Under a welded boom runs a gear rack, 3,200 long, that moves a slide. The boom's 15 mm floor plate is neither flat nor thick enough to take it, so the rack needs a seat in between. Two pieces end to end, 1,600 each, suit our mill. The yearly need is 24.

Distances are from the drive pinion's axis, sideways:
- rack 29 × 29, pitch line at 45, back face at 71;
- M8 rack screws at 62, every 200, the first 100 from the end;
- the pinion's end washer, 22 in radius, reaches 3 past the rack's seating plane toward the boom, and its screw's head, 8 in radius, 13;
- the pinion's teeth, 48 in radius at their tips, stop 1 short of that plane;
- a felt pinion on the same slide greases the rack, and its axle's end reaches 1.2 past that plane, out to 28;
- the next rail's seat begins at 135.

The drive pushes with up to 5 kN along the rack, and its 20° teeth press the rack away from the pinion. The rack must run true after the boom is welded.

A rack that runs true needs a seat cut after welding. The pad is sawn from S355 flat bar and welded under the boom. After stress relief its seat and shoulder are milled and the holes tapped.

It is 60 wide, from 32 to 92 off the pinion's axis, so the pinion's end washer passes with 10 to spare and the felt pinion's axle with 4. The drive pinion's teeth pass only 1 below the seat, so it is milled over its full width, from that edge to the shoulder. The seat stands 19 off the boom. The end screw reaches 13 into that space, which leaves 6 under the boom's floor.

A shoulder 3 high stands behind the rack, with its edge at 71. The teeth press the rack away with 5 × tan 20° = 1.8 kN, and the shoulder takes this instead of the screws. It also sets the rack's distance from the pinion without measuring.

Eight M8 threads go right through the 19 mm. The boom's floor lies behind them by then, so the tap drill runs 5 on into its 15 mm to give the tap room. Their pitch divides 1,600, so the row continues on the next pad.

The part in OpenSCAD (millimetres):

```openscad
// Rack pad, drawn with its seat up; it hangs the other way up, with z = 0 against the boom.
// x runs along the rack from the pad's end. y = 0 is the row of screws, and the pinion's axis lies at y = 62.

$fn = 96;
eps = 0.01;

RACK_MODULE = 3;
RACK_SIDE = 29;
RACK_HOLE = 17;
Y_RACK_PITCH = 200;
RACK_BACK = RACK_SIDE - RACK_MODULE;
Y_RAIL_L = 3200;
PAD_W = 60;
PAD_T = 19;
PAD_SHOULDER = 3;
PAD_L = Y_RAIL_L / 2;  // two pads end to end carry the rack, and are milled after welding
PAD_THREAD = 8;
RACK_PAD_LAND = [-PAD_W / 2, RACK_HOLE - RACK_BACK];

// Evenly spaced places along a length, the first half a pitch in.
function row(length, pitch) = [for (k = [0 : round(length / pitch) - 1]) pitch * (k + 0.5)];

// A box between these faces.
module block(x0, x1, y0, y1, z0, z1) {
    translate([x0, y0, z0])
        cube([x1 - x0, y1 - y0, z1 - z0]);
}

difference() {
    union() {
        block(0, PAD_L, -PAD_W / 2, PAD_W / 2, 0, PAD_T);
        block(0, PAD_L, RACK_PAD_LAND[0], RACK_PAD_LAND[1], 0, PAD_T + PAD_SHOULDER);
    }
    for (x = row(PAD_L, Y_RACK_PITCH))
        translate([x, 0, -eps])
            cylinder(d = PAD_THREAD, h = PAD_T + 2 * eps);
}
```
